The on-off key of a small drone, 50,000 a year, sits in the roof of its body, while the switch it works is on a circuit board well below. The tactile switch has a round plunger of 3.5 mm that stands 1.5 mm over its body, moves 0.25 mm and needs 3.5 N; measured from the plunger's top, the roof's inner face is at 13.8 mm and its outer face at 15.0 mm, with a 9.8 mm hole on the same axis. The key must not fall out, must not switch by itself in a bag, and goes in from inside before the roof is closed.

A 15 mm gap between finger and switch calls for a long stem, and the roof's hole for a flange that cannot pass it. I make both as one ABS moulding.

The foot is a socket of 3.6 mm, 0.9 mm deep, that slips over the 3.5 mm plunger. It ends 0.6 mm above the switch's body, and since the plunger travels with it, the 0.25 mm stroke stays free. The stem is cored out, which keeps its wall at 1.5 to 1.7 mm. Round the core, though, a plain head and flange together are up to 2.5 mm thick, and the visible face can sink there. The flange's underside therefore has a ring groove close round the stem, 0.8 mm wide and 1 mm deep, which leaves 1.5 mm between groove and face. Over the stem itself, whose 1.7 mm wall meets a face of about 1.4 mm, a shallow sink can remain; the face therefore also gets a fine spark-eroded texture, which hides it.

The head is 9 mm wide, 0.4 mm clear of the hole all round. Its top lies 0.3 mm under the roof's surface, so a flat object in the bag does not press it. A flange of 11.8 mm catches behind the hole by 1 mm, and stands 0.4 mm under the roof so that it never preloads the switch. The mould parts at this flange, where gate and parting line are hidden.

The part in build123d (millimetres):

```python
"""Power button. It rests on the switch, at its origin; the flange only keeps it in, and stands clear of the cover."""

from build123d import *

WALL = 1.2
SEAM = 0.1
RIM = 61
DOME = [(RIM, 0, 0, 50), (64.5, 0.3, 0.2, 44), (67.1, 1.8, 1.2, 37), (69.3, 5, 4, 29), (70.7, 9.5, 8, 22), (71.3, 14, 12, 17)]  # height, inset, nose set back, tail
CROWN = DOME[-1][0]
FLIGHT_Z = 50.5
BUTTON_D = 9
BUTTON_PLAY = 0.4
BUTTON_SUNK = 0.3
SWITCH_HEIGHT = 5
SWITCH_BUTTON = 3.5
BOARD = 0.8

roof, r, socket = CROWN - WALL - (FLIGHT_Z + BOARD + SWITCH_HEIGHT), BUTTON_D / 2, (SWITCH_BUTTON + SEAM) / 2
flange, top = roof - BUTTON_PLAY, roof + WALL - BUTTON_SUNK
# a groove round the stem keeps the head from sinking; the visible face gets a fine spark-eroded texture
with BuildPart() as button:
    with BuildSketch(Plane.XZ):
        Polygon((0, top - 1.5), (1.2, top - 1.5), (1.35, 0), (socket, 0), (socket, -0.7), (socket + 0.1, -0.9), (2.8, -0.9), (2.95, top - 1.5), (3.75, top - 1.5), (3.8, flange - WALL),
                (r + 1.4, flange - WALL), (r + 1.4, flange), (r, flange), (r - 0.05, top - 0.3), (r - 0.4, top), (r - 1.2, top), (0, top - 0.3), align=None)
    revolve(axis=Axis.Z)

result = button.part
```
